This piece sits on a lift ram's rod and carries the shaft of two chain pulleys, one on each side. As the ram rises, the chains haul up the load.

The datum is the centre of the rod's end face. The rod is 50 mm in diameter, tapered to 48 at its end face, and the ram's wiper reaches up to 53 mm below the datum. The pulley shaft is 30 mm in diameter, level, with its axis 30 mm above the datum. The pulleys' inner faces are 45.3 mm to each side and must run free. A chain guard needs a flat seat 90 mm above the datum, with two M6 threads 56 mm apart along the shaft's direction.

The ram pushes with 32 kN at rated load and 58 kN at relief pressure. Neither rod nor shaft may work loose or turn. 150 a year.

Everything here is thrust from a rod into a shaft, so a solid block does it. I saw it from bright C45 flat bar, 90 x 80, to a length of 120 mm. The 90 mm width leaves 0.3 mm to each pulley stack without machining the sides.

The rod enters a 30 mm deep socket with 0.06 mm of play and bears on its floor: 58,000 / 1,810 = 32 MPa at relief pressure. Above the floor, 15 mm of steel remains under the shaft's hole. The shaft bears over the full width, at 58,000 / (30 x 90) = 21 MPa.

Socket and cross hole are bored on the mill. Two M8 set screws from the front hold rod and shaft, so both come apart for service. The top takes the guard's M6 threads, 12 mm deep.

The part in FreeCAD (millimetres):

```python
"""Crosshead. The origin is the middle of its underside, 30 below the rod's end face; x runs along the shaft, z up."""

import math
import FreeCAD as App
import Part
from FreeCAD import Vector

CENTRE_RAM_ROD = 50
CENTRE_RAM_TIP = 1005  # height of the rod's end
CROSSHEAD, CROSSHEAD_SOCKET, SOCKET_LEAD, PULLEY_Z = (90, 80, 120), 30, 1, 1035
CROSSHEAD_LOW = CENTRE_RAM_TIP - CROSSHEAD_SOCKET
PULLEY_SHAFT = 30
HOOP_PITCH = 56
SOCKET_PLAY = 0.06  # of a bored seat on a bought ring or rod
PITCH = {3: 0.5, 4: 0.7, 5: 0.8, 6: 1, 8: 1.25, 10: 1.5, 12: 1.75}
DOWN = Vector(0, 0, -1)
BACK = Vector(0, 1, 0)
RIGHT = Vector(1, 0, 0)
SIDES = (-1, 1)


def tan(degrees):
    return math.tan(math.radians(degrees))


def bore(start, way, d, depth, thread, thread_depth):
    """A drilled hole, tapped to thread_depth."""
    point = d / 2 / tan(59)
    drilled = Part.makeCylinder(d / 2, depth, start, way)
    tip = Part.makeCone(d / 2, 0, point, start + way * depth, way)
    threaded = Part.makeCylinder(thread / 2, thread_depth, start, way)
    return drilled.multiFuse([tip, threaded])


def tapped(start, way, d, depth):
    pitch = PITCH[d]
    return bore(start, way, round(d - pitch, 1), depth + 3 * pitch, d, depth)


SHAFT_Z = PULLEY_Z - CROSSHEAD_LOW
HOOP_HOLES = [(s * HOOP_PITCH / 2, 0) for s in SIDES]
CROSSHEAD_BORES = [bore(Vector(0, -CROSSHEAD[1] / 2, CROSSHEAD_SOCKET / 2), BACK, 6.8, 22, 8, 18),
                   bore(Vector(0, -CROSSHEAD[1] / 2, SHAFT_Z), BACK, 6.8, 32, 8, 28),
                   *[tapped(Vector(x, y, CROSSHEAD[2]), DOWN, 6, 12) for x, y in HOOP_HOLES]]

w, d, h = CROSSHEAD
head = Part.makeBox(w, d, h, Vector(-w / 2, -d / 2, 0))
socket_r = (CENTRE_RAM_ROD + SOCKET_PLAY) / 2
head = head.cut(Part.makeCylinder(socket_r, CROSSHEAD_SOCKET))
head = head.cut(Part.makeCone(socket_r + SOCKET_LEAD, socket_r, SOCKET_LEAD))
head = head.cut(Part.makeCylinder(PULLEY_SHAFT / 2, w, Vector(-w / 2, 0, SHAFT_Z), RIGHT))
for b in CROSSHEAD_BORES:
    head = head.cut(b)

result = head.removeSplitter()
Part.show(result)
```
